Nine fan blades of glass-filled nylon need a disc that closes their lower edges, turns with them at 22,000 rpm and leads 4 l/s of air in from below. Measured from the top of the fixed deck under the fan, which is 2 mm thick and has a 26.4 mm hole on the axis, the blades end at Z = 1.9; they are about 1 mm thick there and follow an arc through radius 13.5, 22 and 30 mm at 0°, 36° and 58°. A housing of 70 mm bore surrounds the fan, the deck's rim inside it has a bore of 67 mm and stands 1.2 mm high, the pressure across the deck is 2,800 Pa, and as little air as possible may leak back through the hole, in each of 50,000 window cleaning robots a year.

The disc must weld to the blades, so it takes their material, PA6-GF30. It is moulded, 64 mm across and 1.5 mm thick. At 74 m/s on the rim, density times speed squared is 7 MPa, which is harmless.

A neck 25.4 mm across runs down through the deck's hole and ends flush with the deck's underside. The gap round it is 0.5 mm. That is only about 41 mm² against 415 mm² of inlet, but at 2,800 Pa it may leak nearly 2 l/s, which is to be tested. It leaves room for play and imbalance. The neck's wall is 1.2 mm, which gives a 23 mm inlet.

The disc runs 0.8 mm above the deck.

Nine grooves, 1.2 mm wide and 0.4 deep, take the blades' edges. They place the disc on the axis and at the right angle before welding, and 1.1 mm of wall remains beneath them.

CAD program (build123d, mm):

```python
"""Impeller shroud. Z = 0 lies 41 mm below the deck's top; DECK_Z is the deck's underside."""

import math
from build123d import *

RIB = 1.2
DRAFT = 0.8
DECK_Z = 39
BLADES, BLADE_T, BLADE_GROOVE = 9, 1.2, 0.4
BLADE = [(13.5, 0), (22, 36), (30, 58)]  # radius and angle along a backward-curved blade; it turns clockwise
SHROUD_D = 64
SHROUD_Z = 41.8
SHROUD_T = 1.5
FAN_EYE_D = 23
UP = (Align.CENTER, Align.CENTER, Align.MIN)


def level(z):
    return Plane.XY.offset(z)


def polar(r, angle):
    return (r * math.cos(math.radians(angle)), r * math.sin(math.radians(angle)))


def pegs(spots, d, root, tip, mode=Mode.ADD, draft=DRAFT):
    """Drafted bosses or cored holes, d across at the tip and wider toward the root."""
    radii = (d / 2 + abs(tip - root) * math.tan(math.radians(draft)), d / 2)
    with Locations(*[(x, y, min(root, tip)) for x, y in spots]):
        Cone(*(radii if tip > root else radii[::-1]), abs(tip - root), align=UP, mode=mode)


def rounds(spots, d, z0, z1, mode=Mode.ADD):
    """Plain cylinders or holes along Z."""
    with Locations(*[(x, y, z0) for x, y in spots]):
        Cylinder(d / 2, z1 - z0, align=UP, mode=mode)


CENTRE = [(0, 0)]


def blade_plan(thick):
    with BuildSketch(mode=Mode.PRIVATE) as blade:
        SlotArc(Edge.make_three_point_arc(*[polar(r, a) for r, a in BLADE]), thick)
    return blade.sketch


top = SHROUD_Z + SHROUD_T
with BuildPart() as shroud:
    rounds(CENTRE, SHROUD_D, SHROUD_Z, top)
    rounds(CENTRE, FAN_EYE_D + 2 * RIB, DECK_Z, SHROUD_Z)
    pegs(CENTRE, FAN_EYE_D, top, DECK_Z, Mode.SUBTRACT)
    # grooves that locate the blades for welding
    with BuildSketch(level(top - BLADE_GROOVE)):
        with PolarLocations(0, BLADES):
            add(blade_plan(BLADE_T))
    extrude(amount=BLADE_GROOVE, mode=Mode.SUBTRACT)

result = shroud.part
```
